Cargo of 5 kg hangs across this sliding part until a servo draws it back and lets the load fall. It runs dry in a bush of 4 mm bore, 15 mm long. Measured from the bush's slot end, the load slot lies from 1.25 to 9.75 mm outward, followed by a cheek bored 4.3 mm that ends at about 14 mm, where the tip should stand when shut. On the other side a link eye, 1 mm thick and 5.5 mm across, turns on a shoulder screw 2 mm across and 3 mm long with an M1.6 thread; its axis is 22.2 mm back from the same datum when shut and up to 38.5 mm when fully drawn. The load is 49 N, 147 N at proof, and a jammed servo can push with 144 N along the link, sloping at 35°, at the drawn end. The link is 19 mm long between its eyes, and one eye is stepped 6.25 mm sideways from the other. It works in rain; 600 a year.

The load makes this a cantilever out of the bush. At the slot's far edge, 147 N × 9.75 mm on a 3.98 mm round gives 232 MPa. A jam when fully drawn is worse: 144 N at 35° pushes sideways with 82 N, 23.5 mm from the bush, which gives about 310 MPa, or 360 with the push across from the link's 6.25 mm step. Stainless 420 hardened to 32 HRC yields at roughly 800 MPa and stands rain once passivated.

I turn it, slit and drill the tail, harden it, then grind it to 3.98 mm for a close running fit in the 4 mm bush.

From the screw's axis it is 36.2 mm to the tip, which puts the tip flush with the cheek when shut. The tip is rounded by 0.8 mm to find the far bore. The tail is forked 1.5 mm wide, so the 1 mm link has 0.25 mm of play on each side. One leg is bored 2.05 mm for the shoulder and the other is tapped M1.6, so the screw tightens against that leg and leaves the link free.

The model, in OpenSCAD:

```openscad
// Pin. The origin is on the link screw's axis and the tip points to +Z; when shut, the bush's slot end lies at z = 22.2.

$fn = 96;

link_t = 1;
link_play = 0.25;
wrist_hole = 2.05;
pin_d = 3.98;  // 4 f7, for the ISO 3547 bush
pin_tail = 3;
fork_w = link_t + 2 * link_play;
pin_l = 36.2;
pin_nose = 0.8;
pin_break = 0.3;
fork_depth = 3.3;
eps = 0.01;

module blank() {
    r = pin_d / 2;
    rotate_extrude()
        polygon(concat(
            [[0, -pin_tail], [r - pin_break, -pin_tail], [r, -pin_tail + pin_break]],
            [for (i = [0 : $fn / 4])
                let (a = i * 360 / $fn)
                [r - pin_nose + pin_nose * cos(a), pin_l - pin_nose + pin_nose * sin(a)]],
            [[0, pin_l]]
        ));
}

difference() {
    blank();

    // Fork slot
    translate([-fork_w / 2, -pin_d, -pin_tail - eps])
        cube([fork_w, 2 * pin_d, pin_tail + fork_depth + eps]);

    // Link screw: a through hole, wider on the -X side
    rotate([0, 90, 0])
        cylinder(d = 1.6, h = 2 * pin_d, center = true);
    rotate([0, -90, 0])
        cylinder(d = wrist_hole, h = pin_d);
}
```
